- Lies between a wire feeder and the steel shelf that carries it on a robot arm, as a second barrier should the feeder's case become live. Welding voltage is 14 to 32 V.
- Datum: midway between the feeder's two bolts; x forward.
- Bolts: at x ±70, each in an insulating bush 13.8 mm across that passes through.
- Shelf: 84 mm wide, flat from x −96 to 113.
- Feeder case: flat underside, 150 mm wide, from x −98 to 117; 6 kg.
- Feeder and bushes shift up to 8 mm along x on the shelf when a cable's slack is set; the barrier must go with them.
- Metal dust, vibration and clamping by two M10 bolts.
- 400 a year.

At 32 V almost any plastic insulates. Clamping is the harder demand, because a soft sheet would creep under the M10 bolts and let the feeder work loose. Phenolic laminate stays hard, so I saw a plain rectangle from 4 mm sheet and drill it twice.

It is 100 mm wide and overhangs the shelf by 8 mm on each side, so that metal dust can't easily bridge the edge. The ends need that overhang too, wherever the feeder stands. A 206 mm plate, from x −98 to 108, would be hidden under the feeder's case, but with the feeder slid back by 8 mm, 13 mm of flat shelf would lie bare in front of the plate, and with it slid forward, 6 mm behind, where dust need only bridge the 4 mm edge. So the plate is 241 mm long, from x −112 to 129, and always reaches at least 8 mm past the shelf's flat at both ends. It shows by 14 mm behind the case and 12 mm in front.

The holes are 14 mm, close round the bushes. When the feeder slides, the bushes take the plate along, and it needs no fastening of its own.

The part in CadQuery (millimetres):

```python
"""Insulating plate. The origin lies on its underside, 185 mm in front of the midpoint between the feeder's bolts."""

import cadquery as cq

FEEDER_BOLTS = (-255, -115)
FEEDER_PLATE = (241, 100)  # reaches 8 past the shelf's flat at both ends, wherever the feeder stands
FEEDER_PLATE_THICK = 4
BOLT_BUSH = 14

result = (
    cq.Workplane("XY")
    .moveTo(sum(FEEDER_BOLTS) / 2 + 8.5, 0)
    .rect(*FEEDER_PLATE)
    .pushPoints([(x, 0) for x in FEEDER_BOLTS])
    .circle(BOLT_BUSH / 2)
    .extrude(FEEDER_PLATE_THICK)
)
```
